- Carries the outer ends of a small toy gearbox's shafts. 30,000 a year, indoors, no oiling.
- Datum: output axis; x back, y up, z outward.
- Inner plate: face at z 9.0. It has loose pegs of 2.25 x 3 mm at (-1, 10.7) and (-10.2, -10.4), and a 2.2 mm screw coming through at (-10.2, 5).
- Steel pins of 1.5 mm, fixed in the inner plate, end at z 22.5: first at (8.53, -4.98), second at (8.62, 4.98). Each may be 0.05 mm out of place.
- Acetal output hub, 10.4 mm, at (0, 0): 260 rpm, tooth force 12 N at stall.
- Gears fill z 9 to 20.35; the largest are 15.7 mm across.
- Housing: inner wall at z 23.6 and front wall at x -13.6, both leaning in by 0.3 mm up to the ceiling; a stop 2 mm high on the floor at x 12.5; floor y -13.5, ceiling y 13.5 with a rounded corner. A socket hangs down to y 8.6 at x below -4.8.

Gear centres matter most here, so the steel pins themselves locate the plate. The second pin enters a round 1.55 mm seat. The first enters a slot that is 0.6 mm longer along the line between them, so it stops rotation but accepts their scatter. The two pegs have 0.25 mm of play and only guide the plate on.

The plate is moulded in ABS, 2.6 mm thick. The acetal hub runs directly in a 10.54 mm hole: 12 N over 10.4 × 2.6 mm is 0.4 MPa, so no bush is needed.

Three pillars, 4.8 mm across and moulded on, reach 11.5 mm to the inner plate and set the distance for the gears. They stand outside the gears' tips. One takes the screw.

The upper front corner is cut away under the housing's socket. A 0.4 mm chamfer round the outer face clears the housing's rounded corner and leads it on.

The part in build123d (millimetres):

```python
"""Outer gear plate. The second pin locates it in a round seat, and the first one clocks it in a slot."""

from math import cos, radians, sin, tan
from build123d import *

DRAFT = 0.75
LEAD = 0.3
HUB = 10.4
CASE = (90.2, 50.2, 30.0)  # at its rim
CASE_WALL = 1.5
SCREW_LENGTH = 6.5
SCREW_PILOT = 1.7
TOP = CASE[2] / 2
CEILING, FLOOR = TOP - CASE_WALL, CASE_WALL - TOP
FINE_MODULE = 0.5
MESH_IN = 0.05  # centres stand this much closer, for the play that the tooth force takes up; 1.28 pairs of teeth stay in contact
FIRST_TEETH = (28, 10)
SECOND_TEETH = (30, 10)
OUTPUT_TEETH = 30
STAGE_ANGLES = (30, -90.5, 183.5)  # from the output to the second pin, on to the first pin, on to the motor
INNER_PLATE, OUTER_PLATE = (6.5, 9.0), (20.5, 23.1)
PLATE_OUTLINE = [(-13.1, FLOOR), (12.4, FLOOR), (12.4, CEILING - 0.2), (-4, CEILING - 0.2), (-4, 8), (-13.1, 8)]
PILLARS = [(-1, 10.7), (-10.2, -10.4)]
PILLAR = 4.8
PILLAR_PEG = (2.5, 3.0)
PLATE_SCREW = (-10.2, 5.0)
GEAR_PIN = 1.5
GEAR_PIN_GRIP = 0.05
PIN_SLOT = 0.6  # the first pin's room in the outer plate, along the line to the second; their distance scatters by 0.1 each way
PLATE_EDGE = 0.4  # chamfer on the outer plate, which leads the case on and clears its rounded corner
JOURNAL_PLAY = 0.14


def polar(length, angle):
    return Vector(length * cos(radians(angle)), length * sin(radians(angle)))


SECOND_AT = polar(FINE_MODULE * (OUTPUT_TEETH + SECOND_TEETH[1]) / 2 - MESH_IN, STAGE_ANGLES[0])
FIRST_AT = SECOND_AT + polar(FINE_MODULE * (SECOND_TEETH[0] + FIRST_TEETH[1]) / 2 - MESH_IN, STAGE_ANGLES[1])


def lean(height, angle=DRAFT):
    return height * tan(radians(angle))


def turned(points):
    """A body of revolution about z, from (radius, z) points."""
    with BuildPart() as body:
        with BuildSketch(Plane.XZ):
            Polygon(*points, align=None)
        revolve(axis=Axis.Z)
    return body.part


def post(d, z0, z1):
    """A round boss or cored hole with draft, d across at z0."""
    return turned([(0, z0), (d / 2, z0), (d / 2 - lean(abs(z1 - z0)), z1), (0, z1)])


def pilot_hole(mouth_z, end):
    """For a screw that enters at mouth_z, with a lead-in; it goes on, with draft, to core the boss."""
    step, r = 1 if end > mouth_z else -1, SCREW_PILOT / 2
    seat = mouth_z + step * (SCREW_LENGTH - 2)
    return turned([(0, mouth_z), (r + LEAD, mouth_z), (r, mouth_z + step * LEAD), (r, seat), (r - lean(abs(end - seat)), end), (0, end)])


def gear_plate(faces):
    with BuildSketch(Plane.XY.offset(faces[0])) as outline:
        Polygon(*PLATE_OUTLINE, align=None)
        fillet(outline.vertices(), 1)
    return outline.sketch


(z0, z1), seat_d = OUTER_PLATE, GEAR_PIN + GEAR_PIN_GRIP
with BuildPart() as part:
    extrude(gear_plate(OUTER_PLATE), amount=z1 - z0)
    chamfer(part.edges().group_by(Axis.Z)[-1], PLATE_EDGE)
    with Locations(*PILLARS):
        add(post(PILLAR, z0, INNER_PLATE[1]))
        seat = INNER_PLATE[1] + PILLAR_PEG[1] + 0.5
        add(turned([(0, INNER_PLATE[1]), (PILLAR_PEG[0] / 2, INNER_PLATE[1]), (PILLAR_PEG[0] / 2, seat), (PILLAR_PEG[0] / 2 - lean(z0 - seat), z0), (0, z0)]), mode=Mode.SUBTRACT)
    with Locations(PLATE_SCREW):
        add(post(PILLAR, z0, INNER_PLATE[1]))
        add(pilot_hole(INNER_PLATE[1], z0), mode=Mode.SUBTRACT)
    with Locations(Location((0, 0, z0), (180, 0, 0))):
        CounterSinkHole((HUB + JOURNAL_PLAY) / 2, HUB / 2 + LEAD, z1, 90)
    with Locations(Location((SECOND_AT.X, SECOND_AT.Y, z0), (180, 0, 0))):
        CounterSinkHole(seat_d / 2, GEAR_PIN / 2 + LEAD, z1, 90)
    with BuildSketch(Plane.XY.offset(z0)):
        with Locations(FIRST_AT):
            SlotCenterToCenter(PIN_SLOT, seat_d, rotation=STAGE_ANGLES[1])
    extrude(amount=z1 - z0, mode=Mode.SUBTRACT)
    chamfer(part.edges(Select.LAST).group_by(Axis.Z)[0], LEAD)

result = part.part
```
